Needed: the pinion for a small brushed motor, which turns at up to 13,000 rpm and gives 19 mN m at stall. The plain steel shaft is 1.5 mm across and ends 3.6 mm above the motor's face; a fixed pilot round it is 1.2 mm high.

The pinion drives a hardened steel wheel of 50 teeth, module 0.3, shift −0.5, at a centre distance of 8.85 mm. The wheel lies between 1.95 and 2.75 mm above the motor's face and can rise 0.2 mm. Ratio 50:9.

Motor and pinion go up together into a nylon hole that narrows to 4.1 mm, with its ceiling 3.9 mm above the face. At assembly, and again after any repair, the wheel is lowered past the pinion's free end and must find its teeth. The mesh is greased. Quantity: 50,000 a year.

At stall the teeth push with 19 mN m / 1.35 mm = 14 N. Over 0.8 mm of face at module 0.3, that is 59 MPa before the form factor, which brass carries. C360 also turns and hobs quickly, so the pinion is turned from bar and hobbed.

Nine teeth follow from the ratio. With so few, a standard tooth would be undercut, so the profile is shifted by +0.5 and the tips are shortened by 0.2 modules. The pinion is then 3.5 mm across and clears the narrow end of its hole by 0.3 mm.

It is 2.2 mm long, flush with the shaft's end and 0.2 mm clear of the pilot. The free end has a 0.3 mm chamfer that guides the wheel into mesh; full teeth still reach past the wheel when it has risen.

The bore is reamed to 1.48 mm for a press fit. That leaves 0.38 mm of brass under the roots, so I add no keyway or screw.

The part in OpenSCAD (millimetres):

```openscad
// Motor pinion, free end up. z = 0 is its lower end, 1.4 mm above the motor's face.

$fn = 96;
eps = 0.01;

LEAD_IN = 0.3;
MODULE = 0.3;
TEETH = 9;
SHIFT = 0.5;
THINNING = 0.03;
ROOT_R = 0.1;
MOTOR_PINION_L = 2.2;
PRESSURE_ANGLE = 20;
TIP_CUT = 0.2;  // the tips are shortened by 0.2 modules, which leaves lands of 0.4 modules, or 0.12 mm
BORE_BREAK = 0.1;
MOTOR_SHAFT_D = 1.5;
PINION_GRIP = 0.02;
ARC_STEPS = 8;

step = 360 / TEETH;
pitch_r = MODULE * TEETH / 2;
tip_r = MODULE * (TEETH / 2 + SHIFT + 1 - TIP_CUT);
base_r = pitch_r * cos(PRESSURE_ANGLE);
floor_r = tip_r - MODULE * (2.25 - TIP_CUT);
thickness = MODULE * (PI / 2 + 2 * SHIFT * tan(PRESSURE_ANGLE)) - THINNING;

function polar(radius, angle) = radius * [cos(angle), sin(angle)];

// Half the angle that a tooth spans at radius r
function half(r) =
    let (beta = acos(min(1, base_r / r)))
    (thickness / 2 / pitch_r + tan(PRESSURE_ANGLE) - tan(beta)) * 180 / PI - PRESSURE_ANGLE + beta;

// Arc from a through b to c, without its last point
function arc(a, b, c) =
    let (
        u = b - a,
        v = c - a,
        centre = a + [v.y * (u * u) - u.y * (v * v), u.x * (v * v) - v.x * (u * u)] / (2 * cross(u, v)),
        p = a - centre,
        q = c - centre,
        sweep = atan2(cross(p, q), p * q)
    )
    [for (i = [0 : ARC_STEPS - 1])
        let (t = sweep * i / ARC_STEPS)
        centre + [p.x * cos(t) - p.y * sin(t), p.x * sin(t) + p.y * cos(t)]];

// Involute teeth with rounded roots, the first of them on +x.
module gear_outline() {
    // the root's fillet touches the radius under the involute, inside the base circle
    centre_r = floor_r + ROOT_R;
    foot_r = sqrt(centre_r^2 - ROOT_R^2);
    fillet_end = half(base_r) + asin(ROOT_R / centre_r);

    // one side of a tooth, from its tip to the floor
    side = [
        for (share = [1, 0.7, 0.4, 0.2, 0])
            let (r = foot_r + (tip_r - foot_r) * share)
            polar(r, half(r)),
        polar(centre_r, fillet_end) + polar(ROOT_R, 225 + (fillet_end + half(foot_r)) / 2),
        polar(floor_r, fillet_end)
    ];
    tooth = [
        for (i = [len(side) - 1 : -1 : 0]) [side[i].x, -side[i].y],
        [tip_r, 0],
        each side,
        polar(floor_r, step / 2)
    ];
    // every second point ends one arc and starts the next
    stops = [
        for (k = [0 : TEETH - 1], p = tooth)
            let (a = k * step)
            [p.x * cos(a) - p.y * sin(a), p.x * sin(a) + p.y * cos(a)]
    ];
    n = len(stops);
    polygon([for (i = [0 : 2 : n - 2]) each arc(stops[i], stops[i + 1], stops[(i + 2) % n])]);
}

// A reamed hole with both its edges broken.
module bore(d, start, end) {
    r = d / 2;
    mouth = r + BORE_BREAK;
    rotate_extrude()
        polygon([
            [0, start - eps],
            [mouth + eps, start - eps],
            [r, start + BORE_BREAK],
            [r, end - BORE_BREAK],
            [mouth + eps, end + eps],
            [0, end + eps]
        ]);
}

module lead_in(r) {
    rotate_extrude()
        polygon([
            [r - LEAD_IN - eps, MOTOR_PINION_L + eps],
            [r + LEAD_IN, MOTOR_PINION_L - 2 * LEAD_IN],
            [r + LEAD_IN, MOTOR_PINION_L + eps]
        ]);
}

difference() {
    linear_extrude(MOTOR_PINION_L) gear_outline();
    lead_in(tip_r);
    bore(MOTOR_SHAFT_D - PINION_GRIP, 0, MOTOR_PINION_L);
}
```
